- One of two identical brackets that hang a pump unit under a drone's spray tank; the second is turned by 180°.
- Datum: centre of the pump hood's top face; x and y level, z up.
- Pump: M4 threads at (±16, 28), reached through the hood's top, on which the bracket lies.
- Tank: M4 threads in bosses at (±69, 58), facing down at z 105. They sit in a recess whose wall is at y 77.
- The hood is 116 mm wide in x, and the tank's screws are driven from below, past it.
- The pump unit weighs about 0.5 kg. At a 2 g landing each bracket carries 5 N.
- Pesticide drips and wash water.
- 600 a year.

The bracket has to step out from 28 to 58 mm while it climbs 105 mm. A Z from one sheet does that: foot inward to the pump, web upright at y 44, tabs outward to the tank. I cut it by laser from 5052-H32, 1.2 mm thick, and bend it on the brake, with inside radii equal to the thickness.

5 N on the foot, 16 mm from the web, gives about 4 MPa there and at most 14 MPa between the web's holes, so strength doesn't set the thickness.

The foot is 78 mm wide, but the web is 156 mm. It has to carry the two tabs out to x ±69, where a screw head passes the hood's side by 7 mm. The tabs are separate, 32 mm wide each, and end at y 68, short of the recess's wall.

Three 44 mm holes and a row of six 11 mm holes take about 16 g out of the web. The strips left beside the large holes are 6 mm wide.

The model, in CadQuery:

```python
"""Pump bracket. The hood's top face, z 0 in the brief, lies at z 218 here; x and y are the same."""

import cadquery as cq

thin_t = 1.2
recess_z = 330
insert_h = 7
cradle_half, cradle_y, cradle_screws = 78, 44, [(x, y) for x in (-69, 69) for y in (-58, 58)]
hood_z = (156, 218)
pump_screws = [(x, y) for x in (-16, 16) for y in (-28, 28)]
cradle_toe = 18
cradle_lip = 68
cradle_tab = 32

cradle_top = recess_z - insert_h


def make_pump_bracket():
    t, low, inner = thin_t, hood_z[1], cradle_y - thin_t

    web = (
        cq.Workplane("XZ", origin=(0, cradle_y, 0))
        .moveTo(0, (low + cradle_top) / 2)
        .rect(2 * cradle_half, cradle_top - low - 4 * t)
        .pushPoints([(x, low + 24) for x in range(-60, 61, 24)])
        .circle(11 / 2)
        .pushPoints([(x, low + 68) for x in (-50, 0, 50)])
        .circle(44 / 2)
        .extrude(t)
    )

    tab = (
        cq.Workplane("YZ", origin=(cradle_half - cradle_tab, 0, 0))
        .moveTo(cradle_lip, cradle_top)
        .lineTo(cradle_y + t, cradle_top)
        .radiusArc((inner, cradle_top - 2 * t), -2 * t)
        .lineTo(cradle_y, cradle_top - 2 * t)
        .radiusArc((cradle_y + t, cradle_top - t), t)
        .lineTo(cradle_lip, cradle_top - t)
        .close()
        .extrude(cradle_tab)
    )

    sole = (
        cq.Workplane("YZ")
        .moveTo(cradle_toe, low)
        .lineTo(inner - t, low)
        .radiusArc((cradle_y, low + 2 * t), -2 * t)
        .lineTo(inner, low + 2 * t)
        .radiusArc((inner - t, low + t), t)
        .lineTo(cradle_toe, low + t)
        .close()
        .extrude(cradle_half / 2, both=True)
    )

    cradle_holes = cq.Workplane("XY", origin=(0, 0, cradle_top - 3)).pushPoints(cradle_screws).circle(4.5 / 2).extrude(3)
    pump_holes = cq.Workplane("XY", origin=(0, 0, low)).pushPoints(pump_screws).circle(4.5 / 2).extrude(3)

    return web.union(tab).union(tab.mirror("YZ")).union(sole).cut(cradle_holes).cut(pump_holes)


result = make_pump_bracket()
```
